A folding propeller blade swings on a shoulder screw and is closed by a small torsion spring outside the hub. Design the piece that carries the spring on that screw.

The screw has a 3 mm shank, a 20 mm shoulder, an M2.5 thread beyond it and a head 5 mm across. The hub takes up 15 mm of the shoulder, and your piece goes between hub and head. A lock nut at the far end must still tighten on the stack.

The spring is 0.6 mm wire, 6.4 mm inside and 7.6 mm outside, and about 4.5 mm long. When the blade opens by 90 degrees, the coil winds down to about 6.1 mm inside. The pin runs 27 mm from the rotor's axis at up to 7,600 rpm, where the 0.35 g spring pulls outward with some 6 N. It works outdoors. Four per aircraft make 1,000 a year.

The screw's head can't hold this spring: it is 5 mm across and the coil is 6.4 mm inside, so the coil would slip over it. The collar therefore has a flange 8.5 mm across and 0.5 mm thick under the head, which covers the 7.6 mm coil.

Its body is 5.6 mm in diameter. The coil still has 0.5 mm of room when the blade is open and the spring wound tightest, so it doesn't bind. Under the flange there are 4.8 mm for the 4.5 mm coil. The bore is 3.1 mm, free on the shank.

The length is 5.3 mm. With the hub that makes 20.3 mm, slightly more than the shoulder, so the nut tightens on the stack and not on the screw.

It is turned from 6061 aluminium bar in one simple shape. It weighs about 0.3 g. Steel would weigh nearly three times as much, and at 27 mm radius that pulls on the screw too.

The model, in CadQuery:

```python
"""Spring collar."""

import cadquery as cq

COLLAR_D, COLLAR_BORE, COLLAR_FLANGE, COLLAR_LENGTH = 5.6, 3.1, (8.5, 0.5), 5.3  # under the head of the blade's screw; the blade's spring sits on it


def turned(profile):
    """A round piece from (radius, z)."""
    return cq.Workplane("XZ").polyline(profile).close().revolve(360, (0, 0, 0), (0, 1, 0))


d = COLLAR_D
hole = COLLAR_BORE
flange = COLLAR_FLANGE
length = COLLAR_LENGTH

bore_r, rim, seat = hole / 2, flange[0] / 2, d / 2

result = turned([(bore_r, 0), (rim, 0), (rim, flange[1]), (seat, flange[1]), (seat, length - 0.15), (seat - 0.15, length), (bore_r, length)])
```
